- Second of two locating buttons on the bed of a cradle that turns castings over. The first has a round pin and fixes the casting's position; this one only stops it from rotating.
- Datum: the bed's top face. The casting rests 45 mm above it on both buttons.
- Casting: 24.1 mm holes, 390 mm apart, give or take 0.2 mm.
- Bed: 10 mm thick, with two 9 mm holes, 17 mm apart, set square to the line between the buttons.
- Castings arrive up to 2 mm out of place.
- With the bed on edge, the 50 kg casting hangs on the pins, square to that line. Count on 491 N here.
- Coolant and chips. Eight a year.

A second round pin would jam as soon as the hole distance varied, so this pin is relieved along the line of the buttons and locates only across it.

The body is turned from C45: 34 mm diameter up to the rest face at 45 mm, then a 24 mm pin. The pin is milled to a diamond that leaves two lands, each 2.7 mm wide. In a 24.1 mm hole they allow about 0.4 mm each way along the line, twice the casting's tolerance. That leaves 0.2 mm for the distance between the pins, but M8 screws in the bed's 9 mm holes let this button shift 0.5 mm each way. It must therefore be set 390 mm from the first pin, within 0.1 mm, and with its lands square to the line, before the screws are tightened.

The lands face the way the casting hangs when the bed stands on edge. Over the 6.5 mm that stay straight below the chamfer, 491 N gives 491 / (2.7 x 6.5) = 28 MPa.

Above that, a 10 mm lead at 15 degrees narrows the pin by 2.7 mm a side and catches a casting that is 2 mm off.

Two M8 threads, 18 mm deep, hold the button from below. One central screw would let the lands turn. The piece is zinc plated.

The part in CadQuery (millimetres):

```python
"""Diamond button."""

from math import cos, radians, sin, tan
import cadquery as cq

LEAD_IN = 0.5
PIN_LEAD = 10
TAPER = radians(15)
BODY_DIAMETER, BODY_TOP = 34, 45
PIN_DIAMETER, PIN_SHOULDER = 24, 52  # the pins, as DIN 6321 B and C, enter the work and carry it on its side
DIAMOND, DIAMOND_BOLTS = [(14, 0), (0, 9), (-14, 0), (0, -9)], [(-8.5, 0), (8.5, 0)]  # two screws keep its lands across the line of the pins

body_radius = BODY_DIAMETER / 2
pin_radius = PIN_DIAMETER / 2
top = PIN_SHOULDER + PIN_LEAD
tip_radius = pin_radius - PIN_LEAD * tan(TAPER)
lead_x, lead_z = LEAD_IN * sin(TAPER), LEAD_IN * cos(TAPER)

# Half section (radius, z), every outside corner chamfered.
profile = [
    (0, 0),
    (body_radius - LEAD_IN, 0),
    (body_radius, LEAD_IN),
    (body_radius, BODY_TOP - LEAD_IN),
    (body_radius - LEAD_IN, BODY_TOP),
    (pin_radius, BODY_TOP),
    (pin_radius, PIN_SHOULDER - LEAD_IN),
    (pin_radius - lead_x, PIN_SHOULDER + lead_z),
    (tip_radius + lead_x, top - lead_z),
    (tip_radius - LEAD_IN, top),
    (0, top),
]

around_diamond = (
    cq.Workplane("XY")
    .workplane(offset=BODY_TOP)
    .circle(body_radius)
    .polyline(DIAMOND)
    .close()
    .extrude(top)
)

result = (
    cq.Workplane("XZ")
    .polyline(profile)
    .close()
    .revolve(360, (0, 0), (0, 1))
    .cut(around_diamond)
    .faces("<Z")
    .workplane(origin=(0, 0, 0))
    .pushPoints(DIAMOND_BOLTS)
    .hole(8, 18)
)
```
